A shuffling toy robot has four rollers that may turn only forward. Each needs a catch, which makes 400,000 a year.

Datum is the roller's axle and the middle of its width. The ratchet has 16 hooked teeth, 3.7 radius at the root and 4.6 at the tip, and lies from 5.7 to 2.3 on one side of the middle. Beside it runs a tyre of 11 diameter. The catch pivots 8.6 behind the axle, at the same height, in two open notches for a 2 mm pin. They are cut in rails 6.3 to 7.9 either side of the middle and are closed from above at assembly. The floor is 2.5 below the axle. A rib 4.3 behind the axle, with its lower edge 5.9 above it, limits the lift.

The toy weighs 3.9 N and may push off on a single roller. There is dust, and no room in the price for a spring.

Without a spring, the pawl has to fall by its own weight and swing freely. It is one acetal moulding with its pivots moulded on, so no separate pin is needed.

The pivots are 1.9 across in notches for 2 mm. Between them a barrel 3.6 thick and 12.2 long fits the rails with 0.2 at each end. It clears the tyre by 1.3. Its weight lies round the pivots' own line and does not help the pawl to fall. Only the blade does that: 0.38 mN, 3.4 ahead of the pivots, gives 1.3 mN mm. Friction in the notches takes about 2.1 mN x 0.3 x 0.95 = 0.6 mN mm, so the pawl still falls.

The blade is 2.8 wide, so it stays within the ratchet's 3.4. It reaches forward over the wheel, and its tip drops behind a tooth from above. The hooked tooth then draws it in.

If the tyre grips with the toy's full weight, the tooth pushes with 3.9 x 5.5/4.1 = 5 N, which is little for this section. The blade's upper corner meets the foot's rib at 15° of lift, well before the pawl could fall over backward.

CAD program (build123d, mm):

```python
"""Pawl. About its own pivot; it lies on the ratchet by its weight, under a rib of the foot."""

import math
from build123d import *

RIB_DRAFT = 0.7
TYRE_W = 8
RATCHET_W = 3.4
PAWL_BACK = 8.6
AXLE_D = 2
RAIL_X = (6.3, 7.9)
PAWL = [(1.7, 3.4), (3.5, 3.3), (7.4, 0.4), (9.4, 1.2), (4.4, 4.7), (2.95, 4.6)]  # from the roller's axle


def tan(degrees):
    return math.tan(math.radians(degrees))


def outline(corners, grow=0.0, z=0.0):
    """The wire through corners at height z, moved outward by grow."""
    spots = [Vector(c[0], c[1], z) for c in corners]
    turn = math.copysign(1, sum(a.X * b.Y - a.Y * b.X for a, b in zip(spots, spots[1:] + spots[:1])))
    runs = []
    for k, corner in enumerate(corners):
        a, b = (spots[k] - spots[k - 1]).normalized(), (spots[(k + 1) % len(spots)] - spots[k]).normalized()
        tip = spots[k] + (a + b).cross(Vector(0, 0, turn)) * (grow / (1 + a.dot(b)))
        if len(corner) < 3 or not corner[2]:
            runs.append([tip])
            continue
        radius, half = max(corner[2] + grow * math.copysign(1, turn * a.cross(b).Z), 0.1), math.acos(a.dot(b)) / 2
        runs.append([tip - a * (radius * math.tan(half)),
                     tip + (b - a).normalized() * (radius / math.cos(half) - radius), tip + b * (radius * math.tan(half))])
    edges = []
    for run, after in zip(runs, runs[1:] + runs[:1]):
        if len(run) > 1:
            edges.append(Edge.make_three_point_arc(*run))
        edges.append(Edge.make_line(run[-1], after[0]))
    return Wire(edges)


def prism(corners, z0, z1, draft=RIB_DRAFT, grow=0.0):
    """The outline drawn from z0 to z1, narrowing by draft on the way."""
    if not draft:
        return Solid.extrude(Face(outline(corners, grow, z0)), (0, 0, z1 - z0))
    rims = [outline(corners, grow, z0), outline(corners, grow - abs(z1 - z0) * tan(draft), z1)]
    if any(any(corner[2:]) for corner in corners):
        return Solid.make_loft(rims, ruled=True)
    flats = [Wire.make_polygon([a @ 0, a @ 1, b @ 1, b @ 0]) for a, b in zip(*(rim.edges() for rim in rims))]
    return Solid(Shell([Face(wire) for wire in (*rims, *flats)]))


def rod(d, z0, z1, at=(0, 0), draft=0.0):
    """A pin of diameter d at z0, narrowing by draft toward z1."""
    plane, long = Plane((*at, z0), x_dir=(0.8, 0.6, 0), z_dir=(0, 0, z1 - z0)), abs(z1 - z0)
    return Solid.make_cone(d / 2, d / 2 - long * tan(draft), long, plane) if draft else Solid.make_cylinder(d / 2, long, plane)


def turned(profile, axis, side=0, past=0.0):
    """A profile of (along, radius) turned about "X", "Y" or "Z": all round, or the half on that side, carried past the parting."""
    face = Face(Wire.make_polygon([{"X": (s, r, 0), "Y": (-r, s, 0), "Z": (r, 0, s)}[axis] for s, r in profile]))
    line = getattr(Axis, axis)
    if not side:
        return Solid.revolve(face if axis == "Z" else face.rotate(line, 90), 360, line)
    return Solid.revolve(face.rotate(line, -90 * side), 360, line) - rod(900, -side * past, -side * 200)


blade, shoulder, end, pin = 0.2 - (TYRE_W + RATCHET_W) / 2, RAIL_X[0] - 0.2, RAIL_X[1], AXLE_D / 2 - 0.05
with BuildPart() as pawl:
    add(prism([(y - PAWL_BACK, z) for y, z in PAWL], blade, blade + RATCHET_W - 0.6, 0))
    add(turned([(-end, 0), (-end, pin), (-shoulder, pin), (-shoulder, 1.8),
                (blade, 1.8), (shoulder, 1.65), (shoulder, pin), (end, pin), (end, 0)], "Z"))

result = pawl.part
```
